Two steering jacks of an aircraft nose leg hang in forks, one on each side of a boss, and this shaft joins the forks so that they swivel together. Each way from the boss's middle, a lined bush of 30 mm bore ends in a flange at 39 mm. A fork's foot must stop at 39.1 mm; it has a socket 30 mm wide and 3 mm deep, with a 13 mm hole behind it. Each jack pulls or pushes with 5.5 kN, 49 mm beyond the foot and square to the shaft. Forks have to come off for overhaul. The joint is exposed to weather, and 40 shafts a year are needed.

The jacks try to tip each fork off the shaft's end with 5.5 kN × 49 mm = 270 Nm. I hold each fork with a central M12 bolt drawn to 60 kN. Over the shaft's 15 mm radius that resists 900 Nm, and the fork still comes off with one bolt.

The shaft is 84.2 mm long, so its ends bottom in the sockets while the feet stay 0.1 mm clear of the bush flanges. Tightening the bolts can't bind the swivel.

It measures 29.95 mm across, for 0.05 mm of play. Bending peaks in the bush, about 57 mm from the jack's line: 5.5 kN × 57 mm over 2,570 mm³, with the 12 mm thread taken out, is about 122 MPa. The blind threads are 23 mm deep. It is turned from 42CrMo4, hardened, ground and chromed for the lined bushes to run on.

The part in FreeCAD (millimetres):

```python
"""Fork shaft."""

import FreeCAD as App
import Part
from FreeCAD import Vector

RUN = 0.05
END_PLAY = 0.2
EDGE = 0.5
PITCH = {3: 0.5, 5: 0.8, 6: 1, 8: 1.25, 10: 1.5, 12: 1.75}
GIMBAL_W = 74
GIMBAL_FLANGE = (42, 2)
FORK_SEAT = GIMBAL_W / 2 + GIMBAL_FLANGE[1] + END_PLAY / 2
FORK_SHAFT = 30
FORK_SINK = 3
FORK_BOLT = (12, 23)


def tapped(body, end, d, depth, pitch=None):
    """A blind threaded hole into an end face, with its pilot."""
    pitch = pitch or PITCH[d]
    top = Vector(0, 0, end)
    down = Vector(0, 0, -1)
    thread = Part.makeCylinder(d / 2, depth, top, down)
    pilot = Part.makeCylinder(tap_drill(d, pitch) / 2, depth + 2.5 * pitch, top, down)
    return body.cut(thread).cut(pilot)


def tap_drill(d, pitch):
    return round(d - pitch + 0.01, 1)


half = FORK_SEAT + FORK_SINK
upper = Part.makeCylinder((FORK_SHAFT - RUN) / 2, half)
rim = [e for e in upper.Edges if e.CenterOfMass.z > half - EDGE]
upper = upper.makeChamfer(EDGE, rim)
upper = tapped(upper, half, *FORK_BOLT)
result = upper.fuse(upper.mirror(Vector(0, 0, 0), Vector(0, 0, 1)))
Part.show(result)
```
